Spray must not reach the washers and bush behind the head of a belt tensioner's pivot shaft. The head stands still while the arm turns round it. This part closes the ring gap between them. Datum: pivot axis z, front of the tensioner toward -z.

- Shaft's head: 35 across, z = -9 to -12, with a groove 34 across between z = -10.2 and -11.2.
- Arm: flat front at z = -10, with the gap's edge at radius 18.3. A spanner hexagon on it begins at radius 21.7.
- A mounting screw is driven through the middle of the head, in a 14.5 mm counterbore, and must stay free.
- The belt passes at z = -14.8.
- The arm swings 42 degrees and dithers at 25 Hz. Drag should be negligible.
- The part is fitted after the shaft, by hand, without fasteners.
- -40 to 120 °C, oil mist, salt; 200,000 a year.

A rubber ring that grips the head and wipes the arm needs no fastener. FKM stands the heat and the oil, and compression moulding suits a ring this small. It stiffens in the cold, so its sealing at -40 °C is to be tested.

A bead snaps into the head's groove, and a band covers the rim. Both are moulded 0.4 mm smaller in radius than the head, so the ring stays stretched on it. The band is 1 mm thick and ends flush with the head, 2.8 mm behind the belt, with the screw's hole left open.

From the band a lip leans out and back to the arm. Its edge, at radius 19.8, lands 1.5 mm outside the gap, and about as far from the hexagon. As moulded, the lip reaches 0.4 mm past the arm's face, so it always presses a little; the drag is estimated at 0.1 N m. The mould parts at the lip's outer edge, off the edge that seals.

CAD program (FreeCAD, mm):

```python
"""Pivot cap. A bead in the head's groove, a band on its rim, and a lip that leans back onto the arm."""

import FreeCAD as App
import Part
from FreeCAD import Vector

FRONT_Z = -10
THRUST_Z = -5
BUSH_T = 1.5
WAVES = 3
WAVE_T = 0.4
WAVE_HEIGHT = 1.2
SHIM_T = 0.5
SHIM_Z = THRUST_Z - BUSH_T - SHIM_T
HEAD_Z = SHIM_Z - WAVE_HEIGHT - (WAVES - 1) * WAVE_T
HEAD_D = 35
HEAD_HEIGHT = 3
GROOVE_D, GROOVE_WIDTH, GROOVE_Z = 34, 1, FRONT_Z - 0.2
CAP_GRIP, CAP_WALL, LIP_R, LIP_PRESS = 0.4, 1, 19.8, 0.4  # drawn as moulded


def turned(points):
    """Solid of revolution about an upright axis, from (radius, height) or (radius, height, corner radius)."""
    outline = [Vector(0, p[0], p[1]) for p in points]
    section = Part.Face(Part.makePolygon(outline + outline[:1]))
    solid = section.revolve(Vector(0, 0, 0), Vector(0, 0, 1), 360)
    for r, z, corner in (p for p in points if len(p) == 3):
        edges = [e for e in solid.Edges if isinstance(e.Curve, Part.Circle)
                 and abs(e.Curve.Radius - r) < 1e-5 and e.Curve.Center.distanceToPoint(Vector(0, 0, z)) < 1e-5]
        solid = solid.makeFillet(corner, edges)
    return solid


bead, rim, foot, step = GROOVE_D / 2 - CAP_GRIP, HEAD_D / 2 - CAP_GRIP, HEAD_Z - HEAD_HEIGHT, GROOVE_Z - GROOVE_WIDTH

result = turned([(bead, GROOVE_Z), (bead, step), (rim, step), (rim, foot), (rim + CAP_WALL, foot, 0.5), (LIP_R + 0.5, GROOVE_Z),
                 (LIP_R, FRONT_Z + LIP_PRESS), (rim + CAP_WALL, foot + CAP_WALL, 0.3), (rim + 0.3, GROOVE_Z)])
Part.show(result)
```
